In the vertical thrusters of an underwater ROV, this part carries the propeller shaft beyond a 52 mm motor cup, in silty fresh or sea water that must reach the rotor and both bushes; 80 a year. Measured outward from the cup's end face, the cup has an M45 x 1 internal thread down to -10 mm, a wet rotor ends at -9.5 mm with a 14.4 mm hub up to -4 mm, and the propeller's 24 mm hub starts at +80 mm. The 7.9 mm shaft runs in two press-in bushes, 12 mm outside and 9 mm long with 16 x 1 mm flanges, and needs 0.6 mm of end play; a clamped shroud with a 52 mm bore reaches to +29 mm, and its inner lip, 48.5 mm across from 0.25 to 3.75 mm, takes the 55 N thrust.

Acetal doesn't corrode, and it turns cleanly from rod, threaded end first.

The thread ends at -8.5 mm, 1 mm clear of the rotor. A 22 mm counterbore takes the rotor's hub and stops at -2.4 mm. With the bush's 1 mm flange on that floor, the hub has its 0.6 mm of play.

The lip needs something to push on, so a neck 48 mm across and 4 mm long follows the cup's face. That leaves 0.25 mm at each side of the lip. The clamp's friction therefore carries the thrust first; if it slips, the lip takes over after 0.25 mm.

The body then stays at 52 mm for the shroud and tapers from +38.5 mm on, to 24 mm across at +78 mm, in line with the propeller's hub. Bushes at the two ends of the 12 mm bore stand 62 mm apart, which steadies the overhung propeller.

Water enters by two 5 mm side holes at 32.5 mm. Each meets a lengthways hole that opens at the rotor.

The part in CadQuery (millimetres):

```python
"""Long head; z runs outward along the shaft, and the cup's end face lies at z = 141."""

import cadquery as cq

BODY_R, REACH = 26, 55  # head and shaft are longer by REACH than those of the ROV's stern thrusters, for which reach is 0
CUP_END = 141
HEAD_THREAD = (132.5, 139)
CAN_END = 137
HEAD_R, HEAD_END, BUSH_SEAT, FLUSH_R, FLUSH_D, FLUSH_Z = 25.7, 164, CAN_END + 1.6, 16, 5, 146  # the inner bush leaves 0.6 of end play
NECK_R = 24
NECK_END = 145
HUB_R = 12


def head_profiles(reach):
    start, end = HEAD_THREAD[0], HEAD_END + reach
    r, shoulder, neck = (BODY_R, NECK_END, [(NECK_R, CUP_END), (NECK_R, NECK_END)]) if reach else (HEAD_R, CUP_END, [])
    return ([(21.7, start), (22.5, start + 0.8), (22.5, 139), (21.6, 139), (21.6, CUP_END), *neck, (r - 0.3, shoulder), (r, shoulder + 0.3), (r, 152 + reach / 2), (HUB_R, end)],
            [(11, start), (11, BUSH_SEAT), (6.3, BUSH_SEAT), (6, BUSH_SEAT + 0.3), (6, end - 0.3), (6.3, end)])


def flush_holes(reach):
    """The holes that let water to the wet rotor and the bushes."""
    z = FLUSH_Z + reach / 2
    axial = (
        cq.Workplane("XY", origin=(0, 0, HEAD_THREAD[0]))
        .pushPoints([(FLUSH_R, 0), (-FLUSH_R, 0)])
        .circle(FLUSH_D / 2)
        .extrude(z - HEAD_THREAD[0])
    )
    radial = (
        cq.Workplane("YZ", origin=(FLUSH_R - 3, 0, z))
        .circle(FLUSH_D / 2)
        .extrude(BODY_R - FLUSH_R + 3)
    )
    return [axial, radial, radial.rotate((0, 0, 0), (0, 0, 1), 180)]


reach = REACH

outside, inside = head_profiles(reach)
head = (
    cq.Workplane("XZ")
    .polyline([*outside, *reversed(inside)])
    .close()
    .revolve(360, (0, 0), (0, 1))
)
for hole in flush_holes(reach):
    head = head.cut(hole)

result = head
```
